- Keys the shaft of a prosthetic knee to one cheek of the aluminium knee head. One at each end: 1,200 a year.
- Datum: shaft axis, in the plane where the cheek's outer face meets the shaft's shoulder; heights count outward.
- Shaft end: a square of 12.02 mm, its corners rounded to radius 7.5, 6.4 long.
- Cheek: 5 thick, with a 28 mm slot that runs down from the axis.
- A plastic cap lies at height 5, with a 22.4 mm hole in its middle. A screw's flat head covers that hole at height 6.6.
- 22 mm behind the axis sits a steel crank pin of 6 mm, which drives a link. Its 7 mm head mustn't stand above height 5.
- Torque 76 N m, reversing at every step; any play would be felt.
- Must come off for service with simple tools.

Play is the enemy here, so both joints are tight. The 12.00 square hole is pressed on the 12.02 shaft. Its corners have radius 1 and stay clear of the shaft's, so only the flats bear. A hub 22 across carries the square through the cap's hole to a height of 6.4, just under the screw head.

The crank pin has to be there anyway, so I let it carry torque and put a second 6 mm pin opposite. Each then takes 76 / 0.044 = 1.7 kN. Four M3 screws, in clearance holes, only hold the bar down.

The bar is 5 thick and 25 wide, with ends of radius 27, and lies flush under the cap. Two M4 threads take a puller.

I mill it from flat 42CrMo4 that is already tempered, and broach the square. It isn't quenched afterwards, because the pin holes are reamed through bar and cheek together.

CAD program (build123d, mm):

```python
"""Retainer."""

import math
from collections import namedtuple
from build123d import *

def tan(degrees):
    return math.tan(math.radians(degrees))


def leg(hypotenuse, other):
    return math.sqrt(hypotenuse**2 - other**2)


Cut = namedtuple("Cut", "kind d depth pitch", defaults=[0])
Bore = namedtuple("Bore", "name at along cuts")
PITCH = {2.5: 0.45, 3: 0.5, 4: 0.7, 5: 0.8, 6: 1, 8: 1.25}
CLEARANCE = {2.5: 2.7, 3: 3.4, 5: 5.5, 6: 6.6, 8: 9}
POINT_ANGLE, REAM_STOCK = 140, 0.2


def tapped(d, depth, pitch=None):
    pitch = pitch or PITCH[d]
    return [Cut("drill", d - pitch, depth + 1.6 * pitch), Cut("tap", d, depth, pitch)]


def reamed(d, depth):
    return [Cut("drill", round(d - REAM_STOCK, 1), depth + 0.6), Cut("ream", d, depth)]


SIDES = (-1, 1)
LEAD_IN = 0.4
RING_LEAD = 30
CHAMBER_HALF = 12.5
SHAFT_END = 37.9
SQUARE_W = 12
BEARING_W = 12
WASHER_T, END_PLAY = 0.95, 0.05  # each thrust washer is picked from a set in steps of 0.05, to leave this play on its side
HUB_SEAT = 1.8
SEAL_D, SEAL_W, CAP_LIP, CAP_WEB = 21, 2, 0.8, 1.2  # the web behind the shaft seal's groove takes the oil's thrust
SEAL_GROOVE = [(SEAL_D / 2, HUB_SEAT + CAP_LIP), (SEAL_D / 2, HUB_SEAT + CAP_LIP + SEAL_W + 0.2)]
BEARING_START = SEAL_GROOVE[1][1] + CAP_WEB
CAP_L = BEARING_START + BEARING_W
SHAFT_SHOULDER = CHAMBER_HALF + CAP_L + WASHER_T + END_PLAY
CHEEK_OUT = SHAFT_SHOULDER
RING_OUT = 36.5
RETAINER_R, RETAINER_W, RETAINER_CORNER, RETAINER_T = 27, 25, 4.2, RING_OUT - CHEEK_OUT  # under the side cap
RETAINER_PIN = 6
RETAINER_PIN_PRESS = 0.02
RETAINER_SCREW = 3
RETAINER_SCREW_WELL = (6, 3.1)
RETAINER_SPOTS = [(i * 18.5, j * 8) for i in SIDES for j in SIDES]
PULLER_THREAD, PULLER_X = 4, 14.5  # for service, a puller draws the retainer off the shaft with both its pins, which frees link, head and damper
RETAINER_HUB_R, RETAINER_L, RETAINER_SQUARE_R = 11, SHAFT_END - CHEEK_OUT, 1  # the hub carries the square through the side cap; its flats bear 440 MPa at their edges at 76 N m
CRANK_R = 22
CRANK_HEAD = 7
CRANK_HEAD_T = 0.8
RETAINER_HOLES = [*[Bore("screw", (x, y, RETAINER_T), (0, 0, -1), [Cut("flat", *RETAINER_SCREW_WELL), Cut("drill", CLEARANCE[RETAINER_SCREW], RETAINER_T + 0.5)]) for x, y in RETAINER_SPOTS],
                  *[Bore("puller", (s * PULLER_X, 0, RETAINER_T), (0, 0, -1), tapped(PULLER_THREAD, RETAINER_T + 1.5)) for s in SIDES],
                  Bore("crank pin's head", (CRANK_R, 0, RETAINER_T), (0, 0, -1), [Cut("flat", CRANK_HEAD + 0.5, CRANK_HEAD_T)])]
RETAINER_PIN_HOLES = [Bore("pin", (s * CRANK_R, 0, RETAINER_T), (0, 0, -1), reamed(RETAINER_PIN - RETAINER_PIN_PRESS, RETAINER_T + 1)) for s in SIDES]
LOW = (Align.CENTER, Align.CENTER, Align.MIN)


def outline(points, radii=None):
    """A face through the points. A third number bends the way to its point into an arc, positive clockwise; radii rounds corners by their index."""
    with BuildSketch() as sketch:
        with BuildLine():
            for a, b in zip([points[-1], *points], points):
                RadiusArc(a[:2], b[:2], b[2]) if len(b) > 2 else Line(a[:2], b)
        make_face()
        for index, radius in (radii or {}).items():
            fillet(sketch.vertices().sort_by_distance((*points[index][:2], 0))[0], radius)
    return sketch.sketch


def backward(points):
    """The same line of points and arcs, run from its other end."""
    ends = [*points[1:], ()]
    return [(*p[:2], -q[2]) if len(q) > 2 else p[:2] for p, q in zip(points, ends)][::-1]


def turned(outside, inside=None):
    """The half section between two lines of (radius, height) that run the same way; without an inside it reaches the axis."""
    inside = inside or [(0, p[1]) for p in (outside[0], outside[-1]) if p[0]]
    return Plane.XZ * outline([*outside, *backward(inside)])


def drill(bores):
    """Sinks the bores into the piece that is being built."""
    for bore in bores:
        for cut in bore.cuts:
            r = cut.d / 2
            point = {"drill": POINT_ANGLE / 2, "lead": RING_LEAD}.get(cut.kind)
            shape = [(r, 0), (0, cut.depth)] if cut.kind == "sink" else [(r, 0), (r, cut.depth), *([(0, cut.depth + r / tan(point))] if point else [])]
            mouth = Plane(bore.at, z_dir=bore.along)
            revolve(mouth.location * turned(shape), Axis(bore.at, bore.along), mode=Mode.SUBTRACT)


def retainer_outline(play=0):
    r, z = RETAINER_R + play, RETAINER_W / 2 + play
    x = leg(r, z)
    return outline([(x, -z, r), (-x, -z), (-x, z, r), (x, z)], dict.fromkeys(range(4), RETAINER_CORNER + play))


with BuildPart() as retainer:
    extrude(retainer_outline(), RETAINER_T, dir=(0, 0, 1))
    chamfer(retainer.faces().sort_by(Axis.Z)[0].edges(), LEAD_IN)
    Cylinder(RETAINER_HUB_R, RETAINER_L, align=LOW)
    with BuildSketch():
        RectangleRounded(SQUARE_W, SQUARE_W, RETAINER_SQUARE_R)
    extrude(amount=RETAINER_L, mode=Mode.SUBTRACT)
    drill(RETAINER_HOLES + RETAINER_PIN_HOLES)

result = retainer.part
```
